Join a servo motor to the long shaft that it drives, both on one line inside a robot's elbow.

Put zero at the end of the motor's shaft. That shaft is 21.96 mm thick, and smooth and keyed back to -42 mm. The driven shaft starts at +2 mm. It is 22.025 mm thick as far as a shoulder at +32 mm, with its key from +8 to +28 mm. Both keys are 6 mm wide and line up.

A tube with a 34 mm bore turns round all this at another speed, so nothing may stick out. The motor must slide out to the rear without tools reaching the joint. The torque peaks at 38 N m, reversing, at about 3,000 rpm. 300 a year.

The 34 mm tube rules out clamp screws and flexible couplings. What fits is a plain keyed sleeve, 32 mm outside, with 1 mm of air round it.

It is 72 mm long: 40 mm on the motor's shaft and 30 mm on the driven one, up to its shoulder, with the 2 mm gap between. One ground 22 mm bore serves both. The driven shaft is 0.025 mm larger and is pressed in, so the sleeve stays there when the motor slides out.

A single broached keyway, 6 mm wide and 2.8 mm deep, runs right through and takes both keys. It leaves only 2.2 mm of wall, and 1.9 mm at its corners, and each key pushes with 38 / 0.011 = 3.5 kN. On the driven shaft's 20 mm key that is about 100 MPa, reversing, which 42CrMo4 bears with ample reserve.

The model, in FreeCAD:

```python
"""Coupling, along z. The brief's zero, the end of the motor's shaft, lies at z = 272; the driven shaft lies toward +z."""

import FreeCAD as App
import Part
from FreeCAD import Vector

LEAD_IN = 0.5
KEY = 6
KEY_ROOM = 2.8
SMALL_MOTOR_SHAFT = 22
COUPLING, COUPLING_FROM, COUPLING_TO = 32, 232, 304


def contour(d, start, end, side):
    """Points in the XZ plane along diameter d; side 1 outside, -1 in a bore. Every proud edge has a lead-in."""
    r = d / 2
    return [
        Vector(r - side * LEAD_IN, 0, start),
        Vector(r, 0, start + LEAD_IN),
        Vector(r, 0, end - LEAD_IN),
        Vector(r - side * LEAD_IN, 0, end),
    ]


def lathe_section(outside, bore, start, end):
    """The half section of a turned piece, from the diameters of its outside and of its bore."""
    points = contour(outside, start, end, 1) + contour(bore, start, end, -1)[::-1]
    return Part.Face(Part.makePolygon(points + points[:1]))


def cut_hub_keyway(hub, bore, start, end, width=KEY, room=KEY_ROOM):
    return hub.cut(Part.makeBox(bore / 2 + room, width, end - start, Vector(0, -width / 2, start)))


def make_coupling():
    section = lathe_section(COUPLING, SMALL_MOTOR_SHAFT, COUPLING_FROM, COUPLING_TO)
    coupling = section.revolve(Vector(0, 0, 0), Vector(0, 0, 1), 360)
    return cut_hub_keyway(coupling, SMALL_MOTOR_SHAFT, COUPLING_FROM, COUPLING_TO)


result = make_coupling()
Part.show(result)
```
